The wider jaw of a log grapple ends in a cutting edge that has to slide under logs on the ground and join the jaw's two arms. The arms are 15 mm plates with inner faces 416 mm apart; they stop about 50 mm short of the tip, and their line turns inward by 10° some 100 mm above it. When this jaw alone meets a log, the edge takes up to 43 kN. Expect stones, frozen soil and a yearly need of 200.

A load of 43 kN in the middle of a 416 mm span gives 4.5 kNm. On a plate 15 mm thick and 200 mm high that is around 600 MPa if the ends are taken as free to turn. S355 would yield, so the blade is 450 HB wear steel, which also keeps its edge.

It is laser-cut 416 mm wide to fit between the arms. Below them, over the last 55 mm, the corners are cut back so that no point sticks out unsupported. At the sides, horns run up to 310 mm and taper to 12 mm, so the weld to each arm is long and the stiffness fades out gradually.

One 10° bend, 98 mm from the edge, follows the arms. A 25° bevel on the log side leaves a 2 mm land at the outer face, where the blade slides along the ground; a sharper edge would chip.

The model, in CadQuery:

```python
"""Wide blade."""

import math
import cadquery as cq

K_FACTOR = 0.43
WIDE_Y = 208
BLADE_T, BLADE_LEG, BLADE_TOP, BLADE_HORN, BLADE_BEND, BLADE_RADIUS = 15, 98, 200, 310, 10, 45
BLADE_CORNER = 39
BLADE_RISE = 55
BLADE_LAND = 2
BLADE_BEVEL = 25


def both_sides(half):
    """Corners of the +x half, followed by their mirror images."""
    return [*half, *((-x, y) for x, y in reversed(half))]


def allowance(angle, radius, t):
    return math.radians(angle) * (radius + K_FACTOR * t)


def tan(angle):
    return math.tan(math.radians(angle))


zone = allowance(BLADE_BEND, BLADE_RADIUS, BLADE_T)
axis_z = BLADE_T + BLADE_RADIUS

# Flat leg, up to the start of the bend
leg = (
    cq.Workplane("XY")
    .polyline(both_sides([(WIDE_Y - BLADE_CORNER, 0), (WIDE_Y, BLADE_RISE), (WIDE_Y, BLADE_LEG)]))
    .close()
    .extrude(BLADE_T)
    .edges("|Z and <Y")
    .fillet(12)
)

knee = (
    cq.Workplane("XZ", origin=(0, BLADE_LEG, 0))
    .moveTo(0, BLADE_T / 2)
    .rect(2 * WIDE_Y, BLADE_T)
    .revolve(BLADE_BEND, (0, axis_z), (1, axis_z))
)

# Horned flange, drawn flat from the start of the bend and then turned up
flange = (
    cq.Workplane("XY")
    .polyline(both_sides([
        (WIDE_Y, BLADE_LEG),
        (WIDE_Y, BLADE_HORN - zone),
        (WIDE_Y - 12, BLADE_HORN - zone),
        (WIDE_Y - 46, BLADE_TOP - zone),
    ]))
    .close()
    .extrude(BLADE_T)
    .edges("|Z")
    .edges(">>Y[1]")
    .fillet(20)
    .rotate((0, BLADE_LEG, axis_z), (1, BLADE_LEG, axis_z), BLADE_BEND)
)

bevel = (
    cq.Workplane("YZ")
    .polyline([(0, BLADE_LAND), ((BLADE_T - BLADE_LAND) / tan(BLADE_BEVEL), BLADE_T), (0, BLADE_T)])
    .close()
    .extrude(WIDE_Y, both=True)
)

result = leg.union(knee).union(flange).cut(bevel)
```
